The open ends of our 50 x 25 mm frame profile have sharp sawn edges and collect dust. Please design the closure for them.

The profile's outer corners have a 1 mm radius. In its end are four round holes of 4.4 mm, running its full length, each with its centre 3.6 mm in from the two nearest outer faces. The closure must go on by hand with a mallet, need no tools or glue, and stay on when a robot shakes the frame at 20 m/s². Hands brush past it, so no sharp edges. It carries nothing. It may stand up to 5 mm beyond the profile's end.

This tool takes 192 a year; our other frames use about ten times that number of the same closure.

About two thousand a year across all frames justify a simple two-part mould, and PA6 is tough enough to be knocked in. So it is an injection moulding with no side actions.

The plate matches the profile at 50 x 25 mm and is 3 mm thick. Its edge tapers 1 degree to leave the mould, and a 0.5 mm chamfer takes away the outer edge.

Two pins, in diagonally opposite holes, are enough to place and hold it. They sit 21.4 and 8.9 mm from the centre and are 6 mm long. The pin's 4.2 mm body slips into the 4.4 mm hole; ribs 0.7 mm wide measure 4.7 mm across and are crushed by 0.3 mm in all. Ribs take up the spread in hole size with less force than a full round press fit. The last 1.5 mm tapers to find the hole. A 2 mm core leaves walls of 1.1 mm in the pins, which limits sink marks on the outer face.

The model, in build123d:

```python
"""Wide end cap."""

from build123d import *

LEAD_IN = 0.5
P, P_CORNER = 25, 1.0
CORNER_HOLE = 4.4
CORNER_INSET = 3.6
CAP_T, CAP_PIN, CAP_PIN_D, CAP_PIN_CORE = 3, 6, 4.2, 2
CAP_RIB, CAP_CRUSH = 0.7, 0.3  # crush ribs on the pins: their width, and what they exceed the hole by
Z = Vector(0, 0, 1)
ON_BASE = (Align.CENTER, Align.CENTER, Align.MIN)


def hole(at, way, d, depth):
    with Locations(Plane(at, z_dir=way)):
        Cylinder(d / 2, depth, align=ON_BASE, mode=Mode.SUBTRACT)


def half_section(outline):
    """The section of a round piece, from (diameter, z) corners."""
    with BuildSketch(Plane.XZ) as section:
        with BuildLine():
            Polyline([(d / 2, z) for d, z in outline], close=True)
        make_face()
    return section.sketch


def corner_holes(width):
    return [(x * (width / 2 - CORNER_INSET), y * (P / 2 - CORNER_INSET)) for x, y in ((1, 1), (-1, -1), (-1, 1), (1, -1))]


def cap_pin():
    over = CORNER_HOLE + CAP_CRUSH
    with BuildPart() as part:
        with BuildSketch():
            Circle(CAP_PIN_D / 2)
            Rectangle(over, CAP_RIB)
            Rectangle(CAP_RIB, over)
        extrude(amount=-CAP_PIN)
        revolve(half_section([(0, 0), (over, 0), (over, 1.5 - CAP_PIN), (CAP_PIN_D - 2 * LEAD_IN, -CAP_PIN), (0, -CAP_PIN)]), mode=Mode.INTERSECT)
    return part.part


width = 2 * P

pin = cap_pin()
with BuildPart() as part:
    with BuildSketch():
        RectangleRounded(width, P, P_CORNER)
    extrude(amount=CAP_T, taper=1)
    chamfer(part.edges().group_by(Axis.Z)[-1], LEAD_IN)
    for x, y in corner_holes(width)[:2]:
        with Locations((x, y)):
            add(pin)
        hole((x, y, 0), -Z, CAP_PIN_CORE, CAP_PIN)

result = part.part
```
